- Shows a status lamp on the outside of a prosthesis's wristband.
- The lamp sits on a circuit board whose upper face is 10 mm below the housing's outer surface. Leave at least 1.2 mm above the board for it.
- The housing's wall is 1.5 mm thick, with a 2.8 mm hole straight above the lamp.
- The part goes in from inside, before the board. It must not be pushed in by a finger or catch on a sleeve.
- Dust and sweat outside.
- Needed: 100 a year.

A clear rod from the lamp to the surface is enough, turned from acrylic so that it guides the light and needs no tool.

It is 8.5 mm long and ends 1.5 mm above the board. The outer 1.5 mm is a 2.5 mm nose that fills the wall's thickness and finishes flush, with a 0.2 mm chamfer. The 0.15 mm left all round in the hole is room for adhesive, which also closes the hole against dust.

Behind the nose the rod is 3.5 mm across. That shoulder seats against the inside of the wall and sets the depth when it is bonded, so nothing has to be measured. The thicker part also catches more of the lamp's light. A push from outside is carried by the bond alone, but a flush face 2.5 mm across gives a fingertip little to press on.

The model, in CadQuery:

```python
"""Light pipe."""

import cadquery as cq

BAND_WALL = 1.5
LIGHT_PIPE_D = 2.5
LIGHT_PIPE_LENGTH = 8.5

body = (
    cq.Workplane("XY")
    .workplane(offset=-BAND_WALL)
    .circle(LIGHT_PIPE_D / 2 + 0.5)
    .extrude(-(LIGHT_PIPE_LENGTH - BAND_WALL))
)

result = (
    cq.Workplane("XY")
    .circle(LIGHT_PIPE_D / 2)
    .extrude(-LIGHT_PIPE_LENGTH)
    .faces(">Z")
    .edges()
    .chamfer(0.2)
    .union(body)
)
```
